One cross board in a lounger's folding backrest sits exactly where the clips of the backrest's prop are screwed on. From the middle of its length, the panel's side boards begin 220 mm out on both sides. Their mortises are 32 mm long, 8 mm high and 29 mm deep, with 3.5 mm corner radii, centred 9 mm below the lying surface. A 3.5 mm clip screw comes up from below into each joint, 230 mm from the middle and 1.7 mm off the board's centre line, away from the hinge. The board bears 400 N at its middle, with the side boards resting on rails 496 mm apart. The prop folds flat 20 mm below the surface. The panel is lifted by hand, so weight counts, and it stays outdoors. 5,000 a year.

Since the user lifts this panel, the board should be no thicker than its load asks. At 400 N the moment is 50 Nm; acacia of 42 x 14 mm sees 36 MPa, which leaves ample reserve and 6 mm of air above the folded prop.

The square tenons are 26 mm wide, 28 mm long and 7.9 mm thick, with a 5 mm shoulder above and 1 mm below, and chamfered tips. The clip screws cannot avoid them, so I use the screws: each enters the tenon 10 mm from its shoulder and pins the joint as well as holding the clip. Driven in blind, a screw would split so thin a tenon, so both get a 2.5 mm hole right through, 0.7 of the screw's diameter. The holes lie off the centre line, so the board has a right way round, which assembly must watch. Long edges are rounded to 1.5 mm and the wood is oiled.

CAD program (CadQuery, mm):

```python
"""Pinned slat."""

import cadquery as cq

WIDTH = 560
PILOT = 2.5
BOARD_W = 60
SLAT_W = 42
BACK_SLAT_T = 14
EASE = 1.5
BACK_L = 760
BACK_SLATS = 11
SPAN = WIDTH - 2 * BOARD_W
BACK_TENON = (26, 8)
TENON_L = 28
TENON_LEAD = 2
TENON_PLAY = 0.1
CHEEK = 5
PIVOT_AT = 285
CLIP_W = 20
CLIP_SCREWS = (-17, 17)
CLIP_X = (SPAN + CLIP_W) / 2
SIDES = -1, 1


def slat_centres(length, count):
    gap = (length - 2 * BOARD_W - count * SLAT_W) / (count + 1)
    return [BOARD_W + gap + SLAT_W / 2 + k * (SLAT_W + gap) for k in range(count)]


BACK_SLATS_Y = slat_centres(BACK_L, BACK_SLATS)
PINNED_Y = BACK_SLATS_Y[3]  # the lower clip screws pass through this slat's tenons
SLAT_PILOTS = [(side * CLIP_X, PIVOT_AT + CLIP_SCREWS[0] - PINNED_Y) for side in SIDES]


def tenoned(w, t, tenon):
    wide, thick = tenon
    board = cq.Workplane("XY", origin=(0, 0, -t / 2)).box(SPAN, w, t).edges("|X").fillet(EASE)
    tenons = (
        cq.Workplane("XY", origin=(0, 0, -CHEEK - thick / 2))
        .box(SPAN + 2 * TENON_L, wide, thick - TENON_PLAY)
    )
    return board.union(tenons).faces("<X or >X").edges().chamfer(TENON_LEAD)


def make_back_slat():
    return tenoned(SLAT_W, BACK_SLAT_T, BACK_TENON)


slat = (
    make_back_slat()
    .copyWorkplane(cq.Workplane("XY"))
    .pushPoints(SLAT_PILOTS)
    .hole(PILOT)
)

result = slat
```
